Ten arms on a turning shaft catch an upright building panel and lower it flat. Datum: the shaft's axis, with the arm lying flat.

- The arm is welded to a steel hub of 92 mm diameter, 70 mm long.
- A panel up to 1,200 mm wide lies on it, starting 130 mm out, on an 8 mm plastic strip whose top is 63 mm above the axis.
- Behind that edge sits a removable upright stop. Its 85 × 50 mm foot is centred 67.5 mm out and held by four M5 screws, 45 × 24 mm apart.
- At rest the arm lies on a buffer 465 mm out, whose top is 5 mm above the axis.
- Worst load: 1.2 kN at 730 mm, on an end arm under a long panel.
- A roller bed's guard stands 1,420 mm out. Arms of an opposed row pass at 110 mm centres.
- 200 a year.

Strip and buffer fix the arm's top at 55 mm and its underside at 5 mm, so it is 50 mm deep. A 50 × 50 × 5 tube in S235 fits that and passes the opposed arms with 60 mm between.

Just outside the hub the moment is 1.2 × 0.684 = 0.82 kN m, about 0.87 with the arm's own weight. Two of the M5 holes lie there and leave a section modulus near 9.2 cm³, so that is 95 MPa.

The tube is sawn to 1,330 mm, from 55 mm behind the axis to 1,275 mm in front, so it supports all but the last 55 mm of the widest panel. A saddle of 46 mm radius is milled across it, and the tube sits down over the hub with a long weld seam.

Bending fades toward the tip, so the last 485 mm are milled away from below until 18 mm of depth remains. That takes weight off where it costs most torque. Four M5 threads in the top wall hold the stop.

The model, in CadQuery:

```python
"""Receiving arm."""

import cadquery as cq

RECEIVING = dict(side=1, shift=30, heel=130, height=335)
ARM, ARM_TAIL, ARM_UNDER, ARM_BLADE, ARM_TAPER = (50, 50, 5), 55, 5, 1145, (485, 32)
ARM_TOP = ARM_UNDER + ARM[1]
FACING_T = 8
HEEL_T = 12
HEEL_FOOT = (85, 50, 6)
HEEL_GRID = (45, 24)
HUB_D = 92


def tube(section, start, end):
    """Rectangular tube along x."""
    w, h, wall = section
    plane = cq.Workplane("YZ", origin=(start, 0, 0))
    outer = plane.rect(w, h).extrude(end - start).edges("|X").fillet(2 * wall)
    inner = plane.rect(w - 2 * wall, h - 2 * wall).extrude(end - start).edges("|X").fillet(wall)
    return outer.cut(inner)


def heel_foot_x(fork):
    return fork["heel"] - FACING_T - HEEL_T - HEEL_FOOT[0] / 2


fork = RECEIVING

tip = fork["heel"] + ARM_BLADE
saddle = cq.Workplane("XZ").circle(HUB_D / 2).extrude(ARM[0], both=True)  # saddle for the hub
taper = (
    cq.Workplane("XZ")
    .polyline([(tip - ARM_TAPER[0], ARM_UNDER), (tip, ARM_UNDER), (tip, ARM_UNDER + ARM_TAPER[1])])
    .close()
    .extrude(ARM[0], both=True)
)
arm = (
    tube(ARM, -ARM_TAIL, tip)
    .translate((0, 0, ARM_TOP - ARM[1] / 2))
    .cut(saddle)
    .cut(taper)
    .copyWorkplane(cq.Workplane("XY", origin=(heel_foot_x(fork), 0, ARM_TOP)))
    .rarray(*HEEL_GRID, 2, 2)
    .hole(5, ARM[2])  # M5 for the heel
)

result = arm
```
